This upright stands on each side of a sweeper's frame, just ahead of the arms that lift its bin. Heights are from the floor.

- A cross beam, 25 mm square, meets its inner face with its axis at 492.5 mm; the undersides are flush.
- The frame's side plate, 3 mm thick, is welded to its outer face from the foot up to 505 mm, and holds the foot fore and aft.
- A 25 mm roof rail rests on its top, with its underside at 1,203 mm.
- A level stay of the same section meets its front face at 702.5 mm.
- The plate that carries the arm's pivot is welded to its outer face. The pivot, at 800 mm, pushes rearward with up to 2,400 N, and the stay holds against it.
- A turned stand-off for the side panel sits on the outer face at 600 mm, located by an 8 mm spigot 2 mm long.

Two per machine make 400 a year.

Beam and roof rail set the length: 480 to 1,203 mm, so 723 mm. All neighbours are 25 mm square, and I keep to that section in S235 with a 1.5 mm wall, so that the joints are plain butts.

The check is bending. The push at 800 mm and the stay at 702.5 mm form a couple of 2,400 × 97.5 = 234 N m, which the post's ends react with about 320 N. At the pivot's height that gives 135 N m, or about 140 MPa on 980 mm³. It stays below the 235 MPa yield even if the welded plate adds no stiffness.

The only feature is an 8.2 mm hole in the outer wall, 120 mm from the foot. It locates the panel stand-off for welding, so no one has to measure it. The post is sawn square at both ends, drilled in a jig, and coated with the frame.

The part in FreeCAD (millimetres):

```python
"""Rear post. z = 0 is its foot, 480 mm above the floor; x points outward."""

import FreeCAD as App
import Part
from FreeCAD import Vector

X = Vector(1, 0, 0)
SKIN = 2
ROOF = 1230
DECK_Z = 505
TUBE = 25
TUBE_WALL = 1.5
BEAM_Z = DECK_Z - TUBE / 2
ROOF_RAIL_Z = ROOF - SKIN - TUBE / 2
POST_SPIGOT = (8, 2)


def drill(shape, points, way, diameter, depth):
    """Holes into the face that looks along way."""
    for p in points:
        shape = shape.cut(Part.makeCylinder(diameter / 2, depth, p - way * depth, way))
    return shape


def rounded_bar(width, depth, radius, length, start):
    bar = Part.makeBox(width, depth, length, Vector(-width / 2, -depth / 2, start))
    corners = [e for e in bar.Edges if e.BoundBox.ZLength > length / 2]
    return bar.makeFillet(radius, corners)


def tube(length, size=(TUBE, TUBE, TUBE_WALL), start=0):
    outside = rounded_bar(size[0], size[1], 2 * size[2], length, start)
    inside = rounded_bar(size[0] - 2 * size[2], size[1] - 2 * size[2], size[2], length, start)
    return outside.cut(inside)


length = ROOF_RAIL_Z - BEAM_Z
seats = [600 - BEAM_Z + TUBE / 2]

part = tube(length)
part = drill(part, [Vector(TUBE / 2, 0, z) for z in seats], X, POST_SPIGOT[0] + 0.2, TUBE_WALL)

result = part
Part.show(result)
```
